- The lower half of a motor pod at the end of a drone's arm. It houses the speed controller and gets rid of its heat, about 20 W, in the rotor's downwash.
- Datum: rotor axis at the arm's mid-height; x outward along the arm, z up.
- The motor mount meets it at z 0, with a rim 87 mm across. M4 screws come down through it at x -90 and -68, y ±23. Two M3 screws go up into it at x 21, y ±29.
- The arm is a 35 by 32 mm carbon tube, with a glass skin against galvanic corrosion where aluminium grips it, ending at x -50, with an upright 6.1 mm hole at x -79 that sets the rotor upright.
- Controller: 52 by 36 by 14 mm, bonded down from x -22 to 30.
- Below: a lamp in an 8.2 mm hole at x -30, and a bracket on four M3 screws at x -19 and 1, y ±25.
- Thrust of 150 N upward reaches the tube through this part.
- Spray and hosing. 18,000 a year.

The cover has to conduct heat and clamp a tube, which rules out plastic. At 18,000 a year I die-cast it in A380, tap it in a jig and paint it.

It is a bowl 22 mm deep with a 2.5 mm wall. The controller lies flat on the floor, so its heat goes straight through into the moving air. Two 3 mm holes let water out.

Toward the arm the bowl runs into a half-barrel round the tube. Its face lies 0.3 mm below the joint there, up to x 12, and meets the mount only beyond. The M4 screws therefore squeeze the tube and not the two castings. They bite in bosses nearly 8 mm deep, almost two diameters. A cast peg enters the tube's hole and sets the angle without a gauge.

The M3 screws to the mount sit in deep wells from below, which keeps them short. The bracket's four threads get bosses, as the floor alone is too thin for M3.

CAD program (CadQuery, mm):

```python
"""Pod cover. The lower half of the pod: the speed controller's housing and heat sink."""

import math
import cadquery as cq

DRAFT, CAST_DRAFT = 1, 1.5  # degrees
CLEAR = {3: 3.4, 4: 4.5, 5: 5.5}  # clearance holes for M3 to M5
TUBE_D, TUBE_BORE = 35, 32
POD_R = 43.5
POD_WALL = 2.5
POD_LOW = -22
POD_EDGE = 7
CLAMP_R = 20.5
CLAMP_FROM = -100
TUBE_END = -49
CLAMP_GAP = 0.3
CLAMP_BOSS = 8
CLAMP_HEEL, PEG_U, PEG_D = 12, -79, 6  # where the halves begin to meet; the pegs that set the rotor upright on its tube
CLAMP_SCREWS = [(u, v) for u in (-90, -68) for v in (-23, 23)]
POD_SCREWS = [(21, v) for v in (-29, 29)]
ROD_U, ADAPTER_HOLES = -9, [(u, v) for u in (-10, 10) for v in (-25, 25)]
ADAPTER_SCREWS = [(ROD_U + u, v) for u, v in ADAPTER_HOLES]
LAMP_U = -30
POD_DRAINS = [(11, -24), (11, 24)]
POD_FLOOR = POD_LOW + POD_WALL


def tan(degrees):
    return math.tan(math.radians(degrees))


def block(center, along, length, width, root, tip, draft=DRAFT):
    """A drafted prism on a rectangle, which narrows from its root to its tip."""
    plane = cq.Plane((*center, root), (*along, 0), (0, 0, tip - root))
    return cq.Workplane(plane).rect(length, width).extrude(abs(tip - root), taper=draft)


def pins(points, root, tip, d, draft=0):
    """Upright bosses or holes, d across at their tips and wider toward their roots."""
    high, start, way = abs(tip - root), cq.Vector(0, 0, root), cq.Vector(0, 0, tip - root)
    if draft:
        solid = cq.Solid.makeCone(d / 2 + high * tan(draft), d / 2, high, start, way)
    else:
        solid = cq.Solid.makeCylinder(d / 2, high, start, way)
    return cq.Workplane(obj=cq.Compound.makeCompound([solid.moved(cq.Location((u, v, 0))) for u, v in points]))


def rod(x0, x1, d):
    return cq.Workplane("YZ", origin=(x0, 0, 0)).circle(d / 2).extrude(x1 - x0)


def half_barrel(x0, x1, d):
    """The lower half of a lying cylinder, with draft on its ends."""
    lean = 0.03 * d
    profile = [(x0, 0), (x1, 0), (x1 - lean, -d), (x0 + lean, -d)]
    return rod(x0, x1, d).intersect(cq.Workplane("XZ").polyline(profile).close().extrude(d, both=True))


def tube_seat():
    lean = 0.05 * TUBE_D
    start = CLAMP_FROM - 30
    profile = [(start, -TUBE_D), (TUBE_END - lean, -TUBE_D), (TUBE_END, 0), (TUBE_END - lean, TUBE_D), (start, TUBE_D)]
    return rod(start, TUBE_END, TUBE_D).intersect(cq.Workplane("XZ").polyline(profile).close().extrude(TUBE_D, both=True))


def clamp_relief():
    """Keeps the halves apart as far as their heel, so that the screws squeeze the tube."""
    length = CLAMP_HEEL - CLAMP_FROM + 1
    return cq.Workplane("XY", origin=(CLAMP_HEEL - length / 2, 0, 0)).box(length, 2 * (POD_R + 1), 2 * CLAMP_GAP)


def bowl(inset=0):
    cone = pins([(0, 0)], inset, POD_LOW + inset, 2 * (POD_R - inset - 1.2), 3).solids()
    return cone.faces("<Z").edges().fillet(POD_EDGE - inset)


def pod_posts():
    posts = pins(POD_SCREWS, POD_LOW + 1, 0, 10, 2).union(pins(ADAPTER_SCREWS, POD_FLOOR - 1, POD_FLOOR + 5, 7, 3))
    for u, v in POD_SCREWS:
        posts = posts.union(block((u * 1.09, v * 1.09), (u, v), 0.18 * math.hypot(u, v), 8.5, POD_LOW + 1, 0, 1))
    return posts.intersect(bowl(1))


def pod_casting():
    p = bowl().union(half_barrel(CLAMP_FROM, -30, 2 * CLAMP_R))
    p = p.union(pins(CLAMP_SCREWS, 0, -CLAMP_BOSS, 8.6, CAST_DRAFT))
    u0, u1 = CLAMP_SCREWS[0][0], CLAMP_SCREWS[-1][0]
    for v in (-22.5, 22.5):
        p = p.union(block(((u0 + u1) / 2, v), (1, 0), u1 - u0, 7, 0, -CLAMP_BOSS / 2.5, CAST_DRAFT))

    # The flat at the pod's end from which the runner is trimmed.
    p = p.union(block((POD_R - 0.975, 0), (1, 0), 2.05, 8, 0, -3.2))

    p = p.cut(bowl(POD_WALL)).cut(tube_seat()).cut(rod(TUBE_END - 2, -25, TUBE_BORE - 1)).cut(clamp_relief())

    p = p.union(pod_posts())
    p = p.union(pins([(PEG_U, 0)], -(TUBE_D / 2 + 1), -(TUBE_BORE / 2 - 0.5), PEG_D - 0.15, CAST_DRAFT))

    return (
        p.cut(pins(POD_SCREWS, POD_LOW - 1, -3, 6.2, 2))
        .cut(pins(POD_SCREWS, -3, 0, CLEAR[3]))
        .cut(pins([(LAMP_U, 0)], POD_LOW - 1, POD_FLOOR, 8.2))
        .cut(pins(POD_DRAINS, POD_LOW, POD_FLOOR, 3))
    )


result = (
    pod_casting()
    .cut(pins(ADAPTER_SCREWS, POD_LOW, POD_FLOOR + 5, 3))
    .cut(pins(CLAMP_SCREWS, 0, -CLAMP_BOSS, 4))
)
```
